This cover closes the outer side of a knee exerciser's drive housing, 1,000 a year, where bedding and fingers must not reach the chain. From the knee axis, with x toward the foot, the housing follows a 71 mm radius at the knee and 55 mm radii about (146, -64) and (197.5, -64), and meets an inner cover with a 2 mm tongue at the outboard face of a metal side plate. Measured outward from that face, the chain reaches 10.5 mm, a 62 mm rotating flange passes out at the knee, a dial disc 145 mm across turns from 15.5 mm and needs a fixed index 14° below the x axis, and a circuit board lies at 17 mm under a separate removable pod over the lower lobe. The chain also rounds a sprocket at (176, -63), while loose leads rise through the plate at (180, -101) and (220, -74). Four M3 screws come through the inner cover and the plate at (73, 31), (139, -7), (-22.1, -54.7) and (88, -78), and the pod drops a 2 mm tongue into this cover's face, 3.95 mm inside the lobe's outline.

The shape is a shallow tray with openings, wanted in flame-rated plastic near live circuits, so I mould it in PC-ABS V0 with 2.5 mm walls and 1° of draft.

Its face stands 14.5 mm off the plate. That leaves 1.5 mm over the chain inside and 1 mm under the dial disc outside. A 64 mm hole passes the rotating flange. Over the lower lobe the face is cut out, so that with the pod off the small sprocket and the leads are open while this shell stays on.

Leads and chain share that lobe, so a 2 mm wall runs between them from just above the plate to 0.8 mm below the board. Both lead holes lie on its far side from the chain.

The rim has a rebate 2.2 mm deep for the inner cover's tongue. Four posts reach down to the plate and hold M3 heat-set inserts, so the screws enter from the inner side and the outer face stays clean. The dial's index is a small raised triangle.

The model, in FreeCAD:

```python
"""Near outer shell."""

import math

import FreeCAD as App
import Part
from FreeCAD import Vector

THIGH_ANGLE = 58
CALF_ANGLE = -18


def polar(r, angle, about=(0, 0)):
    return about[0] + r * math.cos(math.radians(angle)), about[1] + r * math.sin(math.radians(angle))


def turned(point, angle, about=(0, 0)):
    return polar(point[1], angle + 90, polar(point[0], angle, about))


def bearing_to(point, start=(0, 0)):
    return math.degrees(math.atan2(point[1] - start[1], point[0] - start[0]))


POINTER_R = 79
STUB_FLANGE_D = 62
DISC_DOWN = -90  # the middle of the dial's scale, from the thigh's line
POINTER_ANGLE = DISC_DOWN + THIGH_ANGLE - CALF_ANGLE


def normals(circles):
    """The outward direction of each straight that runs anticlockwise from one circle (x, y, r) to the next; a negative radius is a hollow."""
    return [bearing_to(b, a) - math.degrees(math.acos((a[2] - b[2]) / math.dist(a[:2], b[:2]))) for a, b in zip(circles, circles[1:] + circles[:1])]


PART_Y = 154
FACE_Y = 168.5
WALL, TONGUE_H, PLATE_INSET = 2.5, 2, 3.2
LOBE_R = 71
POD_R = 55
POD_V = -64
POD_REAR, POD_FRONT = (146, POD_V), (197.5, POD_V)
HOUSING = [(0, 0, LOBE_R), (34, -74, -10), (84, -123, -30), (*POD_REAR, POD_R), (*POD_FRONT, POD_R), (164, POD_V + POD_R + 20, -20)]
OUTER_SCREWS = [(73, 31), (139, -7), polar(59, 248), (88, -78)]
INSERT_D = 4
INSERT_L = 6
GUARD, GUARD_T = [(164, POD_V - POD_R + 1.2), (164, -88, 4), (201, -88, 22), (201, POD_V + POD_R - 1.3)], 2  # the wall between the near chain and all leads
BOARD_Y = 171


def bends(corners, closed=False):
    """Each corner (x, y, radius) as (where its arc starts, the arc's middle, where it ends, degrees to the left, radius)."""
    points, found = [Vector(*c[:2]) for c in corners], []
    for k, (corner, here) in enumerate(zip(corners, points)):
        if len(corner) < 3 or not corner[2] or not closed and k in (0, len(points) - 1):
            found.append((here, here, here, 0, 0))
            continue
        come, go = (here - points[k - 1]).normalize(), (points[(k + 1) % len(points)] - here).normalize()
        turn = math.atan2(come.cross(go).z, come.dot(go))
        lead, rise = corner[2] * abs(math.tan(turn / 2)), corner[2] * (1 / math.cos(turn / 2) - 1)
        found.append((here - come * lead, here + (go - come).normalize() * rise, here + go * lead, math.degrees(turn), corner[2]))
    return found


def joined(arcs):
    """The closed wire of arcs that straight lines join."""
    edges = []
    for arc, following in zip(arcs, arcs[1:] + arcs[:1]):
        if (arc[0] - arc[2]).Length > 1e-6:
            edges.append(Part.Arc(*arc[:3]).toShape())
        if (arc[2] - following[0]).Length > 1e-6:
            edges.append(Part.LineSegment(arc[2], following[0]).toShape())
    return Part.Wire(edges)


def around(circles, inset=0):
    """The outline that runs anticlockwise round circles (x, y, r); a negative radius is a hollow."""
    circles = [(x, y, r - inset) for x, y, r in circles]
    outward, arcs = normals(circles), []
    for k, (*centre, r) in enumerate(circles):
        sweep = (outward[k] - outward[k - 1]) % 360 - 360 * (r < 0)
        arcs.append([Vector(*polar(r, outward[k - 1] + sweep * share, centre)) for share in (0, 0.5, 1)])
    return joined(arcs)


def shifted(path, by):
    """A bent path moved to its left."""
    points, moved = [Vector(*c[:2]) for c in path], []
    ways = [(b - a).normalize() for a, b in zip(points, points[1:])]
    lefts = [Vector(-way.y, way.x, 0) for way in ways]
    for here, before, after, bend in zip(points, lefts[:1] + lefts, lefts + lefts[-1:], bends(path)):
        there = here + (before + after) * (by / (1 + before.dot(after)))
        moved.append((there.x, there.y, bend[4] and bend[4] - by * math.copysign(1, bend[3])))
    return moved


def rounded(corners, inset=0):
    """An anticlockwise polygon whose corners may have radii."""
    return joined(bends(shifted([corners[-1], *corners, corners[0]], inset)[1:-1], closed=True))


def band(path, thickness, inset=0):
    """The section of a sheet that lies to the left of a bent path."""
    return rounded([*path, *reversed(shifted(path, thickness))], inset)


def level(shape, z):
    return shape.translated(Vector(0, 0, z))


def prism(outline, low, high):
    return Part.Face(level(outline, low)).extrude(Vector(0, 0, high - low))


def drafted(outline, start, end, draft):
    """A solid that narrows from start to end; outline gives its section at an inset."""
    inset = abs(end - start) * math.tan(math.radians(draft))
    return Part.makeLoft([level(outline(0), start), level(outline(inset), end)], True, True)


FACE_Z = FACE_Y - PART_Y
POD = [(*POD_REAR, POD_R), (*POD_FRONT, POD_R)]


def tier(circles, inset, low, high, draft, edge):
    """One drafted step of a shell, with a rounded top edge."""
    step = drafted(lambda more: around(circles, inset + more), low, high, draft)
    return step.makeFillet(edge, [e for e in step.Edges if e.BoundBox.ZMin > high - 0.1])


POD_MOUTH, POD_INSIDE = 3.8, 5  # inside the pod's outline


def insert_posts(shape, places, roof, foot):
    """Posts from the roof down to the side plate, each for a heat-set insert."""
    height = roof - foot
    spread = height * math.tan(math.radians(0.6))
    well_r = (3.3 - 0.02 * height) / 2
    posts, holes = [], []
    for at in places:
        base = Vector(*at, foot)
        posts.append(Part.makeCone(7.4 / 2, 7.4 / 2 + spread, height, base))
        holes.append(Part.makeCylinder(INSERT_D / 2, INSERT_L, base))
        holes.append(Part.makeCone(well_r + spread, well_r, height, base))
    shape = shape.fuse(posts).removeSplitter()
    for hole in holes:
        shape = shape.cut(hole)
    return shape


GUARD_TOP = BOARD_Y - 0.8 - PART_Y


def guard(end, inset, low, high):
    """The wall round the chain, up or down from the shell's roof; between low and high it ends inset from the outline."""
    wall = drafted(lambda more: band(GUARD, GUARD_T, more), FACE_Z - WALL, end, 0.6)
    rim = prism(around(POD), low, high).cut(prism(around(POD, inset), low, high))
    return wall.cut(rim)


pointer = [turned(p, POINTER_ANGLE) for p in ((POINTER_R - 3, 0), (POINTER_R + 3, -2.5), (POINTER_R + 3, 2.5))]
rebate = TONGUE_H + 0.2

shell = tier(HOUSING, 0, 0, FACE_Z, 1, 1.5)
shell = shell.fuse(drafted(lambda more: rounded(pointer, more), FACE_Z, FACE_Z + 0.6, 5))
shell = shell.cut(prism(around(POD, POD_MOUTH), FACE_Z - WALL, FACE_Z))
shell = shell.cut(tier(HOUSING, WALL, 0, FACE_Z - WALL, 1, 0.8))
shell = shell.cut(drafted(lambda more: around(HOUSING, WALL / 2 + more), 0, rebate, 1))
shell = shell.cut(Part.makeCylinder((STUB_FLANGE_D + 2) / 2, WALL, Vector(0, 0, FACE_Z - WALL)))
shell = insert_posts(shell, OUTER_SCREWS, FACE_Z - WALL, 0)
shell = shell.fuse([
    guard(GUARD_TOP, POD_INSIDE + 1, FACE_Z - WALL, GUARD_TOP),
    guard(0.2, PLATE_INSET, 0, rebate),
])

result = shell.removeSplitter()
Part.show(result)
```
